A suction fan sits under a collecting drum. We need the housing around the fan, which also keeps the drum from sliding off. Datum: the fan's axis, at the top of the floor plate.

- Four 12 mm square posts stand at 45°, 135°, 225° and 315°, with their outer corners 126.5 mm from the axis. They have M4 threads facing outwards at 20 and 66 mm.
- A deck 252 mm across lies on the posts, from 86 to 89 mm.
- The drum is 250 mm across, and its bottom edge is rounded to a 12 mm radius. It stands on a foam seal: its bottom is at 94.5 mm while the fan sucks it down, and at up to 97 mm at rest. It is lifted out by hand.
- The fan has a 44 mm inlet and blows out all round. The air should leave towards 90°, along the row and not into it.
- On the crop side nothing may stand more than 150 mm from the axis.

The posts carry the weight; the housing only steadies a drum of about 2 kg. Outdoor use, dust. Five a year.

Posts carry the drum, so a thin shell is enough. It is a strip of 2 mm 5052-H32, laser-cut flat with all its holes, rolled into a ring, welded at the seam and powder coated. Spinning or drawing would need a tool for five pieces.

The ring is 258 mm outside and 254 mm inside. It clears the posts' corners by 0.5 mm and leaves the drum about 2 mm all round. At 253 mm inside it would touch the corners, with no room for the powder, which is about 0.1 mm thick. The posts' 4.5 mm holes in the floor also let each post stand up to 0.25 mm further out. That still leaves 0.15 mm, so the ring goes on over posts that are already tight, and its screws pull the thin wall up to them. At 110 mm high, it rises 15.5 mm past the drum's bottom while the fan runs, and at least 13 mm at rest. That is still 1 mm more than the rounding of the drum's edge, so the rim meets its upright side: enough to hold it on a slope, and a short lift to take it out.

Eight upright slots, 8 × 60 mm, spread from 55° to 125°, so the exhaust leaves on one side only. Together they open 3,840 mm², about 2.5 times the fan's inlet, and do not throttle it. Some 14 mm of metal stays between neighbours.

Eight 4.5 mm holes match the threads in the posts. The row of slots fits between two of those posts.

The model, in CadQuery:

```python
"""Fan base. A rolled ring: the barrel stands in its rim, and the fan blows out through the slots."""

import math
from itertools import product as pairs
import cadquery as cq

CLEAR = {3: 3.4, 4: 4.5, 5: 5.5, 6: 6.6}
FAN_BASE_D = 258  # 0.5 clear of the posts' corners, for the powder coat and the posts' play
FAN_BASE_H = 110
FAN_WALL = 2
POST_SCREWS = (20, 66)
POST_ANGLES, VENTS, BASE_VENT, BASE_VENT_Z = range(45, 360, 90), range(55, 126, 10), (8, 60), 45
UP = cq.Vector(0, 0, 1)


def radial(angle, radius, z):
    way = cq.Vector(math.cos(math.radians(angle)), math.sin(math.radians(angle)), 0)
    return cq.Plane(origin=way * radius + UP * z, xDir=UP.cross(way), normal=way)


def ring_screws():
    return [radial(a, FAN_BASE_D / 2, z) for a, z in pairs(POST_ANGLES, POST_SCREWS)]


base = (
    cq.Workplane("XY")
    .circle(FAN_BASE_D / 2)
    .circle(FAN_BASE_D / 2 - FAN_WALL)
    .extrude(FAN_BASE_H)
)
for place in ring_screws():
    base = base.cut(cq.Workplane(place).circle(CLEAR[4] / 2).extrude(-2 * FAN_WALL))
for a in VENTS:
    base = base.cut(cq.Workplane(radial(a, FAN_BASE_D / 2, BASE_VENT_Z)).box(*BASE_VENT, 4 * FAN_WALL))

result = base
```
